Each arm of a quadcopter has a strip of LEDs facing down. This part covers them and spreads their light, so that the pilot sees a glowing bar and not single dots.

Datum: x runs inward from the outer end of the arm's opening; z = 0 is the underside of the lamp board.
- Opening: round-ended, 46.2 x 16.2 mm, with a ledge about 1 mm wide round it on the inside.
- The ledge slopes, from 3.4 mm below the board at the outer end to 8.0 at the inner end.
- The board is 7 mm wide. It is screwed down from above, after this part, onto 3.6 mm posts at x = -2.7 and 48.9.
- Hands will grip the arm here. Dry outdoor use.
- The part goes in from inside and must not rattle or drop out.

400,000 a year.

Milky polycarbonate spreads the light and stands up to being gripped. I mould it as a cup 46 x 16 mm with a wall of 1.1 mm. It hangs 7.4 to 7.8 mm below the ledge, so the light has 10 to 14 mm in which to spread. The lower edge is rounded by 4.6 mm.

A flange 1.1 mm thick stands out 1.1 mm at the sides and 0.8 mm at the ends. It slopes with the ledge, and so does the mould's parting line. It can't pass through the opening, and it hides the gate.

Two small horns, one at each end, rise from the flange to the underside of the board. The board is screwed down over them and traps the lens, so the lens needs no screws or glue of its own. The inner horn is taller because of the slope.

Both horns end 0.15 mm above the tops of the board's posts. If they ended level, the board would only touch them, and a moulding scatter of 0.1 mm could leave the lens free to rattle. With the 0.15 mm, that scatter still leaves 0.05 mm of press; the board is only 0.8 mm thick and bends to take that up.

CAD program (CadQuery, mm):

```python
"""Arm lens.

Here x points outward from the rotor's axis and z counts from the floor under the craft.
The brief's x = 0 lies at x = -42.9 and its x runs the other way; its z = 0 lies at z = 117.2.
"""

import cadquery as cq

DRAFT = 1.0
LENS_FROM, LENS_TO, LENS_WIDTH, LENS_BOTTOM = 43, 89, 16, (106, 101.8)
LENS_SEAT, LENS_WALL = (113.8, 109.2), 1.1  # the seat slopes with the arm
LAMP_BOARD_Z = 117.2
HORN_PRESS = 0.15  # the horns end so far above the board's posts, and the board bends over them

LENS_LENGTH = LENS_TO - LENS_FROM
LENS_MIDDLE = -(LENS_FROM + LENS_TO) / 2


def below_slope(heights, rise=0.0):
    """All the space under the plane through a height at each end of the lens."""
    slope = (heights[0] - heights[1]) / LENS_LENGTH
    inner, outer = 0, -120
    z_inner, z_outer = (heights[0] + rise + slope * (x + LENS_FROM) for x in (inner, outer))
    return (
        cq.Workplane("XZ")
        .polyline([(outer, 0), (inner, 0), (inner, z_inner), (outer, z_outer)])
        .close()
        .extrude(20, both=True)
    )


def lens_cup(wall=0.0):
    top = LAMP_BOARD_Z + (1 if wall else 0)
    return (
        cq.Workplane(cq.Plane(origin=(LENS_MIDDLE, 0, top), xDir=(1, 0, 0), normal=(0, 0, -1)))
        .slot2D(LENS_LENGTH - 2 * wall, LENS_WIDTH - 2 * wall)
        .extrude(top - (min(LENS_BOTTOM) - 2), taper=DRAFT)
        .cut(below_slope(LENS_BOTTOM, wall))
        .faces("<Z")
        .edges()
        .fillet(4.6 - wall)
    )


def make_arm_lens():
    flange_from = min(LENS_SEAT) - 1
    flange = (
        cq.Workplane("XY", origin=(LENS_MIDDLE, 0, flange_from))
        .slot2D(LENS_LENGTH + 2 * 0.8, LENS_WIDTH + 2.2)
        .extrude(LAMP_BOARD_Z - flange_from)
        .cut(below_slope(LENS_SEAT))
        .intersect(below_slope(LENS_SEAT, LENS_WALL))
    )
    lens = (
        lens_cup()
        .intersect(below_slope(LENS_SEAT, LENS_WALL))
        .union(flange)
        .cut(lens_cup(LENS_WALL))
    )
    for along, z in zip((LENS_FROM, LENS_TO), LENS_SEAT):  # the lamp board clamps these two horns
        horn = (
            cq.Workplane("XY", origin=(-along, 0, z + 0.6))
            .rect(2 * 0.7, 4)
            .extrude(LAMP_BOARD_Z + HORN_PRESS - (z + 0.6), taper=0.6)
        )
        lens = lens.union(horn)
    return lens


result = make_arm_lens()
```
